The treat hopper of a pet robot needs a lid that seals and comes right off for filling, 50,000 a year. Taking the centre of the hopper's round rim as datum, the rim's bore is 78 mm in radius; below the rim's top lie a sealing ledge at 13 mm, six small posts at 6.5 mm, and two front slots 8.6 mm wide, 25 mm to each side, from 3.2 to 5.8 mm down. The robot's head, which stands higher than the lid, cuts into the round from the front to 39.8 mm from the centre; the hopper's front wall, which has the slots, runs behind it, with its inner face 2.8 mm from the head. A catch sits 76.1 mm behind the centre for a sliding latch that the lid carries. A tray under the latch, held to the lid by two screws 61 mm back and 20 mm to each side, shuts the latch's opening off from the food and backs the seal there. The lid also keeps a loose cover inside, 9 mm below the rim, from rising, and holds 250 g of food if the robot tips over.

With the head in front, a lid hinged there could not swing up. Two tabs, 8 mm wide and 1.6 mm thick, enter the front slots by about 1.2 mm instead. The lid tilts, draws back and lifts off.

A skirt 1.6 mm thick reaches down to 2.2 mm above the ledge and carries the seal. Six feet stand on the hopper's posts, so the posts set how far the seal is squeezed, however hard someone presses.

The top is 2 mm thick, with its middle sunk 1.8 mm inside a raised border. At the tail an oval opening takes the latch. It also cuts about 35 mm out of the skirt, where the tray's wall backs the seal instead. Two bosses guide the latch and receive the tray's screws, and a small pocket holds the latch's spring. Two ribs end 0.3 mm above the loose cover.

ABS, in a food-contact grade, is stiff enough for the 2.5 N of food and moulds cleanly on a visible face. The tool's upper half reaches down to form the tabs, which saves slides. For this the front of each tab's root is flush with the lid's front edge, 3.3 mm from the head and about 0.5 mm clear of the hopper's wall: a root only 0.1 mm further back would leave the edge overhanging it, a small undercut.

The model, in CadQuery:

```python
"""Lid. The origin lies 56 mm in front of the rim's centre and 101 mm below the rim's top; the head is toward -x, and z points up."""

import math
import cadquery as cq

SIDES = (-1, 1)
DRAFT = 0.7
PILOT = 1.75
BITE = 4.6
BOSS = 4.8
ROUND_X = 56
HEAD_X = -11
FRONT_GAP = 0.7
BACK_OVAL = (27.2, 61.7)
BACK_CORNER = 21.5
LID_POSTS = (24, -24, 64, -64, 105, -105)
POST_Z = 94.5
LID_TAB_Y = 25
CATCH_Z = (95.2, 97.8)
HOOD_X = 27
HOOD_Z = (76, 92)
LID_Z, LID_R, LID_T, FIELD_Z, SKIRT_Z = 101.2, 77.5, 2, 99.4, 90.2
SKIRT_R = 75.4
SKIRT_FRONT = 4.1
SKIRT_T = 1.6
LATCH_X = 133.5
LATCH_AXES = (20.2, 17.3)
LATCH_TRAVEL = 2.5
LATCH_SCREW = (117, 20)
LATCH_SPRING_X = (103.1, 112.8)
LATCH_AXIS_Z = 95
LATCH_FLOOR_Z = 91.6


def slope(angle=DRAFT):
    return math.tan(math.radians(angle))


def peg(x, y, root, tip, d, draft=DRAFT):
    """A round pin, or the hole that one leaves: d across at its tip and wider at its root."""
    at = cq.Location(cq.Plane((x, y, root), (-1, 0, 0), (0, 0, tip - root)))
    height = abs(tip - root)
    if draft:
        pin = cq.Solid.makeCone(d / 2 + height * slope(draft), d / 2, height)
    else:
        pin = cq.Solid.makeCylinder(d / 2, height)
    return cq.Workplane(obj=pin.moved(at))


def pilot(x, y, mouth, bottom):
    """The hole for a thread-forming screw: straight where the thread bites, drafted beyond."""
    rest = abs(bottom - mouth) - BITE
    step = mouth + math.copysign(BITE, bottom - mouth)
    return peg(x, y, mouth, step, PILOT, 0).union(peg(x, y, step, bottom, PILOT - 2 * rest * slope(1), 1))


def tapered(outline, root, tip, draft=DRAFT):
    """A flat outline, set at the height root and drawn with draft to the height tip."""
    prism = outline.extrude(abs(tip - root), taper=draft)
    if tip < root:
        prism = prism.mirror("XY")
    return prism.translate((0, 0, root))


def rib(x0, x1, y0, y1, root, tip, draft=DRAFT):
    outline = cq.Workplane("XY").moveTo((x0 + x1) / 2, (y0 + y1) / 2).rect(x1 - x0, y1 - y0)
    return tapered(outline, root, tip, draft)


def head_back(gap):
    """The back of the head as three arcs, grown by gap."""
    (back, half), small = BACK_OVAL, BACK_CORNER
    large = ((half - small) ** 2 / (back - small) + back + small) / 2
    turn = math.atan2(half - small, large - back)

    def corner(angle):
        return HEAD_X + (small + gap) * math.cos(angle), half - small + (small + gap) * math.sin(angle)

    x, y = corner(turn)
    mid_x, mid_y = corner((turn + math.pi / 2) / 2)
    return (
        cq.Workplane("XY")
        .moveTo(HEAD_X - 40, -half - gap)
        .lineTo(HEAD_X, -half - gap)
        .threePointArc((mid_x, -mid_y), (x, -y))
        .threePointArc((HEAD_X + back + gap, 0), (x, y))
        .threePointArc((mid_x, mid_y), (HEAD_X, half + gap))
        .lineTo(HEAD_X - 40, half + gap)
        .close()
    )


def behind_head(gap, z0, z1, draft=DRAFT):
    """What the head takes out of the lid: its outline grown by gap at z0, and by the draft on the way to z1."""
    return tapered(head_back(gap + abs(z1 - z0) * slope(draft)), z1, z0, draft)


def crescent(r, gap, root, tip, draft=DRAFT):
    """The lid's plan, r round and gap behind the head at the height root, narrowing toward the height tip."""
    past = math.copysign(0.2, tip - root)
    disc = peg(ROUND_X, 0, root, tip, 2 * (r - abs(tip - root) * slope(draft)), draft)
    return disc.cut(behind_head(gap - 0.2 * slope(draft), root - past, tip + past, draft))


def latch_opening():
    a, b = LATCH_AXES[0] + LATCH_TRAVEL - 0.7, LATCH_AXES[1] + 0.4
    return (
        cq.Workplane("XY", origin=(LATCH_X - 1, 0, SKIRT_Z - 1))
        .ellipse(a + 0.2, b + 0.2)
        .workplane(offset=LID_Z - SKIRT_Z + 2)
        .ellipse(a, b)
        .loft(ruled=True)
    )


flange, ceiling = LID_Z - LID_T, FIELD_Z - LID_T
lid = (
    crescent(LID_R, FRONT_GAP + 2.6, flange, LID_Z)
    .union(crescent(SKIRT_R, SKIRT_FRONT, flange, SKIRT_Z))
    .cut(crescent(SKIRT_R - SKIRT_T - 0.1, SKIRT_FRONT + SKIRT_T + 0.1, SKIRT_Z - 1, ceiling))
    .cut(crescent(LID_R - 2.1, FRONT_GAP + 4.6, LID_Z + 0.3, FIELD_Z, 58))
)

# Tabs at the front, their roots flush with the lid's edge, so that the tool's upper half draws
for y in (-LID_TAB_Y, LID_TAB_Y):
    z = CATCH_Z[1] - 1.7
    tab = (
        cq.Workplane("XY", origin=(0, y - 4, z))
        .box(30, 8, flange - z, centered=False)
        .intersect(behind_head(SKIRT_FRONT + 0.8, 80, 105, 0))
        .cut(behind_head(FRONT_GAP + 0.9, 80, 105, 0))
        .cut(behind_head(FRONT_GAP + 2.6, CATCH_Z[1] - 0.1, 105, 0))
    )
    lid = lid.union(tab)

lid = lid.cut(latch_opening())

# Feet that stand on the hopper's posts
for a in LID_POSTS:
    foot = rib(SKIRT_R - 0.8, LID_R - 0.25, -0.8, 0.8, flange + 0.5, POST_Z)
    lid = lid.union(foot.rotate((0, 0, 0), (0, 0, 1), a).translate((ROUND_X, 0, 0)))

# Ribs that keep the loose cover (HOOD) from rising
for y in (-18, 18):
    lid = lid.union(rib(HOOD_X + 6, HOOD_X + 16, y - 0.75, y + 0.75, ceiling + 1, HOOD_Z[1] + 0.3))

# Bosses that guide the latch, and the pocket of its spring
x, y = LATCH_SCREW
for side in SIDES:
    lid = lid.union(peg(x, side * y, ceiling + 1, LATCH_FLOOR_Z, BOSS - 0.2))
    lid = lid.cut(pilot(x, side * y, LATCH_FLOOR_Z, ceiling))
x = LATCH_SPRING_X[0]
lid = lid.union(rib(x - 1.5, x + 3.5, -3.7, 3.7, ceiling + 1, LATCH_AXIS_Z - 2.8))
lid = lid.cut(rib(x - 0.05, x + 5, -2.3, 2.3, LATCH_AXIS_Z - 3, ceiling))

result = lid
```
